Inside a robot's wrist, a small greased gear room opens toward the channel of the torch cable. This part shuts that opening, so that grease stays off the cable.

Measure outward from the wrist's middle plane, along the bending axis. The room is a ø36 mm bore. At 27.5 mm it ends on a flat ledge with a ø33 mm hole, and the cable's channel begins at 25 mm. Six screws on the far side are driven through this hole, so it can be closed only after that. A steel trunnion then enters the bore from outside. Its end is a ring, ø28 mm inside. Rather less than half of that ring stops 29.05 mm from the middle plane; the rest is cut back for the gears.

Nothing turns against the part. It sees grease, and a little pressure when the room is refilled with its outlet open. It is put in once and stays: 400 a year.

A flat disc laid on the ledge closes the hole, and the trunnion keeps it there, so it needs no screws or thread of its own.

The gap from the ledge to the trunnion is 29.05 − 27.5 = 1.55 mm. Sheet of 1.5 mm would leave only 0.05 mm. Ordinary cold-rolled sheet of that thickness may be 0.08 mm over, and the trunnion would then stand 0.03 mm off its own face. The disc is therefore cut from 1.2 mm sheet: even 0.06 mm over, that leaves 0.29 mm, so the trunnion can seat fully while the disc still can't leave its place. A bead of sealant on the ledge makes the joint tight.

The disc is ø35.8 mm. It drops into the ø36 bore with 0.1 mm all round, and overlaps the ledge by at least 1.3 mm even when it lies fully to one side.

The grease pushes the disc onto the ledge, which bears its whole rim. Mild steel is stiff enough for the low pressure: at 1.2 mm, even 1 bar would stress it to only 23 MPa. The trunnion backs less than half of the disc's rim, but it only has to keep the disc from lifting. Laser cutting makes it in one cut, with no forming. It is tumbled, so that no burr holds it off the ledge, and blackened.

The model, in FreeCAD:

```python
"""Sealing cap. It lies sealed on the ledge at the bottom of the bevel gears' room, and the trunnion's nose holds it there.

Here z = 0 is the ledge, 27.5 mm from the wrist's middle plane, and z points outward, to the trunnion.
"""

import FreeCAD as App
import Part
from FreeCAD import Vector

TRUNNION_PILOT = 36
CAP_THICK = 1.2  # the trunnion stops 1.55 above the ledge, and must not stand on the cap

result = Part.makeCylinder(TRUNNION_PILOT / 2 - 0.1, CAP_THICK)
Part.show(result)
```
